The rider's fingers pull this clutch lever, which draws a cable. Measure from its pivot: u outboard along the cable, v away from the handlebar. It turns on an unground 9.87 to 9.98 mm shoulder in a 6.3 mm fork, whose floor is an arc of 25 mm radius about u 14, v 9.5. The fork's ears end along a line from u −7, v 15 to u 11, v 2. At rest it bears on a face at u −7.5, from v 17 to 33. The cable lies at v 27; its 8 × 9 mm barrel nipple and 2 mm wire are fitted by hand, and only the cable returns the lever. The bar lies 28 degrees off the u axis, its centre 26.85 mm from the pivot, with a 32 mm grip. Fingers press with up to 300 N at u 102 against a seized cable, without lasting bend. The end needs a ball of at least 16 mm. Limit 80 g; bright finish; 100,000 a year. The maker can't heat treat castings.

Steel would weigh about 180 g, and an untreated gravity casting yields near 100 MPa. The shank sees 300 × 60 = 18,000 N mm on about 174 mm³, or 104 MPa, so I forge it in 6061 and treat it to T6, which yields at 240. It is buffed and chromed.

The tongue is milled to 6 mm. Its bore is reamed to 10.07 mm: chrome takes about 0.03 mm, and the largest shoulder still turns. The screw bears on the outboard side of the bore, where 4.3 mm of metal stands.

The head is 11 mm thick: a 1 mm floor, then a pocket 10 mm deep that sinks the 9 mm nipple below the face. A 3 mm cross slot admits the wire, and a 2.5 mm channel lets it swing. The slot leans outboard, away from the metal that the nipple loads. The ball is 19 mm.

The model, in CadQuery:

```python
"""Blade. Origin on the pivot, in the middle of the tongue: x is u, y is v, and z points to the underside of the mounted lever."""

import cadquery as cq
from math import cos, radians, sin, tan

CABLE_V = 27  # pivot to cable, the lever's short arm
STOP_U = -7.5
PIVOT_D = 10
EYE_D = PIVOT_D + 0.07  # the blade's bore is reamed oversize for the plating, so that it turns freely on the unground shoulder
BLADE_DRAFT = 3  # of the forged walls
BLADE_STOCK = 1  # milled off the heel and both faces of the tongue
BLADE_T, BLADE_EDGE = 11, 1.5
TONGUE_T, EYE_R, TONGUE_U = 6, 7, 9.3
SHANK_U, SHANK_BACK, SHANK_FRONT = 48, 23.4, 33.6
HEEL, CHIN = (STOP_U - BLADE_STOCK, 17.3), (8.5, 5.2)  # the head's ledge over the tongue runs between these corners
LEDGE_IN = 0.3  # the cutter runs this far inside the forged ledge
HEAD = [  # corners of the flat head: u, v, radius
    (52, SHANK_BACK, 0), (52, SHANK_FRONT, 0), (42, SHANK_FRONT, 16), (25, 38.3, 18), (HEEL[0], 32, 2),
    (*HEEL, 2), (*CHIN, 2), (12, 18.5, 12), (30, SHANK_BACK, 40)]
SHANK = [  # sections: u, v, lean, depth, width, front radius, back radius
    (SHANK_U, (SHANK_BACK + SHANK_FRONT) / 2, 0, SHANK_FRONT - SHANK_BACK, BLADE_T, BLADE_EDGE, BLADE_EDGE),
    (54, 28.7, 3, 9.6, 11.8, 2.8, 1.7),
    (62, 29.5, 7, 9, 12.8, 3.5, 2),
    (74, 31.3, 10, 8.6, 13.8, 3.6, 2.4),
    (88, 33.7, 11, 8.3, 13.7, 3.7, 2.5),
    (102, 36.6, 14, 8.2, 12.9, 3.7, 2.8),
    (114, 39.6, 17, 8.2, 12.1, 3.7, 3),
    (123, 42.5, 22, 8.4, 11, 3.8, 3.4),
    (131, 46.3, 28, 9, 10.6, 4.1, 3.9),
    (137, 50, 32, 10, 11, 4.6, 4.4)]
BALL_U, BALL_V, BALL_D, BALL_BLEND = 140, 54.3, 19, 7
TONGUE = [(-EYE_R, -EYE_R, EYE_R), (TONGUE_U, -EYE_R, 2), (TONGUE_U, 18, 0), (-EYE_R, 18, 0)]
NIPPLE_U, NIPPLE_D, NIPPLE_L = 2, 8.2, 9  # pocket for the standard 8 x 9 barrel nipple
SLOT_LEAN, SLOT_R = 15, 1  # the cross slot leans outboard, and its round floor leaves no notch in the bridge
CHANNEL_W = 2.5  # sawn channel for a 2 mm wire
CHANNEL_R, CHANNEL_END = 20, 4  # its floor, and where along the slot that begins; it clears the wire with the blade at the grip
SLIT = 3  # passes a 2 mm wire
SLOT = cq.Plane(  # in the blade: on the nipple, y along the cross slot
    origin=(NIPPLE_U, CABLE_V, 0),
    xDir=(cos(radians(SLOT_LEAN)), -sin(radians(SLOT_LEAN)), 0),
    normal=(0, 0, 1))
LEDGE = cq.Plane(  # in the blade: x along the ledge
    origin=(*CHIN, 0),
    xDir=(CHIN[0] - HEEL[0], CHIN[1] - HEEL[1], 0),
    normal=(0, 0, 1))


def outline(corners):
    """A face through corners (x, y, radius)."""
    points = [cq.Vector(x, y, 0) for x, y, _ in corners]
    face = cq.Face.makeFromWires(cq.Wire.makePolygon(points, close=True))
    for point, (_, _, radius) in zip(points, corners):
        if radius:
            corner = min(face.Vertices(), key=lambda v: (v.Center() - point).Length)
            face = face.fillet2D(radius, [corner])
    return face


def drafted(face, height):
    """A face on the parting plane, raised with draft."""
    return cq.Workplane(obj=cq.Solid.extrudeLinear(face, cq.Vector(0, 0, height), BLADE_DRAFT))


def shank_section(u, v, lean, depth, width, front, back):
    """A section of the finger blade, drafted both ways from the swing plane."""
    x, y = depth / 2, width / 2
    side = x - y * tan(radians(BLADE_DRAFT))
    face = outline([(x, 0, 0), (side, y, front), (-side, y, back), (-x, 0, 0), (-side, -y, back), (side, -y, front)])
    a = radians(lean)
    plane = cq.Plane(origin=(u, v, 0), xDir=(-sin(a), cos(a), 0), normal=(cos(a), sin(a), 0))
    return face.moved(cq.Location(plane)).outerWire()


def blade_body():
    """The blade as forged."""
    tongue = drafted(outline(TONGUE), TONGUE_T / 2 + BLADE_STOCK).faces(">Z").edges().fillet(BLADE_STOCK)
    beyond = cq.Workplane("YZ", origin=(SHANK_U, 0, 0)).rect(4 * CABLE_V, 4 * CABLE_V).extrude(BLADE_T)
    head = (
        drafted(outline(HEAD), BLADE_T / 2)
        .faces(">Z").edges().fillet(BLADE_EDGE)
        .cut(beyond)
        .union(tongue)
        .mirror("XY", union=True)
    )
    ball = cq.Workplane(origin=(BALL_U, BALL_V, 0)).sphere(BALL_D / 2)
    return (
        cq.Workplane(obj=cq.Solid.makeLoft([shank_section(*row) for row in SHANK]))
        .union(ball)
        .faces("%SPHERE").edges("%BSPLINE").fillet(BALL_BLEND)
        .union(head)
    )


blade = blade_body()

# Faces of the tongue
for side in (1, -1):
    blade = blade.cut(
        cq.Workplane(LEDGE).workplane(offset=side * TONGUE_T / 2)
        .center(0, LEDGE_IN - CABLE_V / 2)
        .rect(2 * CABLE_V, CABLE_V)
        .extrude(side * BLADE_T)
    )

# Flat heel, and the reamed pivot
blade = blade.cut(
    cq.Workplane("YZ", origin=(STOP_U, 0, 0)).rect(4 * CABLE_V, 4 * CABLE_V).extrude(-BLADE_T)
)
blade = blade.cut(cq.Workplane("XY").circle(EYE_D / 2).extrude(BLADE_T / 2, both=True))

# Nipple pocket, open to the underside
blade = blade.cut(
    cq.Workplane(SLOT).workplane(offset=-NIPPLE_L / 2).circle(NIPPLE_D / 2).extrude(BLADE_T)
)

# Cross slot that the wire is loaded through
blade = blade.cut(
    cq.Workplane(cq.Plane(origin=SLOT.origin, xDir=SLOT.xDir, normal=SLOT.yDir * -1))
    .center(0, (BLADE_T - CHANNEL_W) / 2)
    .rect(SLIT, BLADE_T)
    .extrude(-BLADE_T)
    .edges(cq.selectors.ParallelDirSelector(SLOT.yDir))
    .fillet(SLOT_R)
)

# Sawn channel in which the wire swings; it ends on the slot's middle
blade = blade.cut(
    cq.Workplane(SLOT)
    .center(-CHANNEL_R, CHANNEL_END + BLADE_T / 2)
    .slot2D(BLADE_T + 2 * CHANNEL_R, 2 * CHANNEL_R, 90)
    .extrude(CHANNEL_W / 2, both=True)
)

result = blade
```
